An arc chute splits a breaker's arc between steel plates. At its front end one electrode has to take the arc over from the moving contact's horn, so that the arc spans the whole stack. Heights are from the chute's mouth, widths from its middle.
- Held between two insulating cheeks, 82 mm apart and 3 mm thick. Each has two slots, 2.2 wide and 12.2 mm high, centred 22 and 64 mm up.
- When the contacts are open, the horn, 10 mm thick, stops with its nose 5 mm up and 4 mm behind the slots.
- The chute's mouth is open over 82 mm; a ledge at each side ends 6 mm up.
- A gas filter lies across the top, 94.5 mm up.
- Sees arc heat and the fault current for the length of one interruption.
- 10,500 needed a year.

The horn's nose is only 5 mm above the mouth, lower than a plain plate could start, because the side ledges reach 6 mm. So the plate's body begins 8 mm up, and a tongue in the middle comes down to 2 mm. The tongue is 20 mm wide at its end, twice the horn's thickness, and faces the nose across the 4 mm gap. Without it the arc would have to stretch upward before it could transfer.

Steel strip of 2 mm fits the 2.2 mm slots and stands the short heat. Blanking makes outline, tongue and tabs in one stroke, which suits 10,500 a year, and nickel keeps off rust.

Four tabs, 12 mm high, pass through the cheeks and end flush with their outer faces, so the plate needs no fastener. Its top is 86 mm up and leaves 8.5 mm under the filter for gas to spread.

The part in CadQuery (millimetres):

```python
"""Front runner. Its tongue takes the arc from the horn, so that the arc spans all twelve plates.

Heights run along y and count from the breaker's feet; the chute's mouth is at y = 262.
"""

import cadquery as cq

CHEEK_X = 41
CHEEK_T = 3
ARC_PLATE_T = 2
ARC_TABS, ARC_TAB_H = (284, 326), 12

tabs = (
    cq.Workplane("XY")
    .pushPoints([(s * (CHEEK_X + (CHEEK_T - 5) / 2), z) for s in (-1, 1) for z in ARC_TABS])
    .rect(CHEEK_T + 5, ARC_TAB_H)
    .extrude(ARC_PLATE_T)
    .edges("|Z")
    .fillet(1)
)

chute_plate = (
    cq.Workplane("XY")
    .polyline([
        (-CHEEK_X, 270), (-16, 270), (-10, 264), (10, 264),
        (16, 270), (CHEEK_X, 270), (CHEEK_X, 348), (-CHEEK_X, 348),
    ])
    .close()
    .extrude(ARC_PLATE_T)
    .edges("|Z and (<X or >X)")
    .fillet(1)
    .edges("|Z")
    .edges(cq.selectors.BoxSelector((-17, 263, -1), (17, 271, ARC_PLATE_T + 1)))
    .fillet(3)
)

result = chute_plate.union(tabs)
```
